This piece separates a transformer core's bottom yoke from the steel that clamps it. The core is earthed at one point only, so no other metal may touch it.

Take the yoke's underside and the middle limb's centre line as datum. The yoke's face is 1,080 long and 100 high; packing brings it level up to 140 under the bands. Steel tie plates, 120 wide, run up the limbs at x = 0 and ±490, with their backs 8 off the core's face. From 211.5 upward another insulator lies behind them. Glass bands, 2.5 kN each, are wound round yoke and insulation between x = 130 and 265 on both sides of the middle. The clamp presses with about 0.2 MPa. End studs stand at x = ±620.

It must stay firm at class F temperatures. There is one on each face of the yoke: 600 a year.

The piece has to insulate and also pass on clamping pressure for years without creeping, so the board is drawn in G10 glass-epoxy sheet, 8 thick to fill the space behind the tie plates. But G10 is good for only about 130 °C, and class F means 155, so as drawn the board misses that need. The sheet must change to G11, the glass-epoxy grade for class F, at the same thickness. It is a flat outline, which a router cuts in one setting.

The body is 1,160 x 140. At that height it covers the packing as well as the yoke's face, and the bands can pull on its edges. Three tongues run up behind the tie plates to 211.5, where the next insulator takes over. They are 180 wide, so they reach 30 past each tie plate on both sides and keep its edges away from the core. Their sides, at 90 from each limb's centre, stay clear of the bands, which begin at 130. The outer tongues end flush with the body, 40 short of the stud centres.

The four inner corners between tongues and body have a 5 radius, which suits the cutter and avoids a sharp notch.

The model, in CadQuery:

```python
"""Lower yoke board. Its origin lies on the middle limb's centre line, 70 above the yoke's underside; y points up, and z away from the core."""

import cadquery as cq

INCH = 25.4
PITCH = 490
PACKETS = ((140, 170), (120, 270), (100, 352))  # strip width, stack over that step
LIMB_W, YOKE_FACE = PACKETS[0][0], PACKETS[-1][0]
BOARD_T, BOARD_H = 8, LIMB_W  # clamps and bands press each yoke through these firm boards, with 0.2 MPa or more
TONGUE_W, BOARD_R = 180, 5  # the yoke boards reach to each coil
FLANGE = 2.25 * INCH
CLAMP_H = 6.25 * INCH
LOWER_Z = FLANGE + CLAMP_H / 2
LOWER_YOKE_Z = LOWER_Z + (LIMB_W - YOKE_FACE) / 2
COIL_Z = 305
PAD_PRESSED = 7
LOWER_SEAT_Z = COIL_Z - PAD_PRESSED
reach = LOWER_SEAT_Z - LOWER_YOKE_Z

board = (
    cq.Workplane("XY")
    .polyline(
        [
            (-PITCH - TONGUE_W / 2, -BOARD_H / 2),
            (PITCH + TONGUE_W / 2, -BOARD_H / 2),
            (PITCH + TONGUE_W / 2, reach),
            (PITCH - TONGUE_W / 2, reach),
            (PITCH - TONGUE_W / 2, BOARD_H / 2),
            (TONGUE_W / 2, BOARD_H / 2),
            (TONGUE_W / 2, reach),
            (-TONGUE_W / 2, reach),
            (-TONGUE_W / 2, BOARD_H / 2),
            (-PITCH + TONGUE_W / 2, BOARD_H / 2),
            (-PITCH + TONGUE_W / 2, reach),
            (-PITCH - TONGUE_W / 2, reach),
        ]
    )
    .close()
    .extrude(BOARD_T)
    .edges(cq.selectors.BoxSelector((-PITCH, BOARD_H / 2 - 1, 1), (PITCH, BOARD_H / 2 + 1, BOARD_T - 1)))
    .fillet(BOARD_R)
)

result = board
```
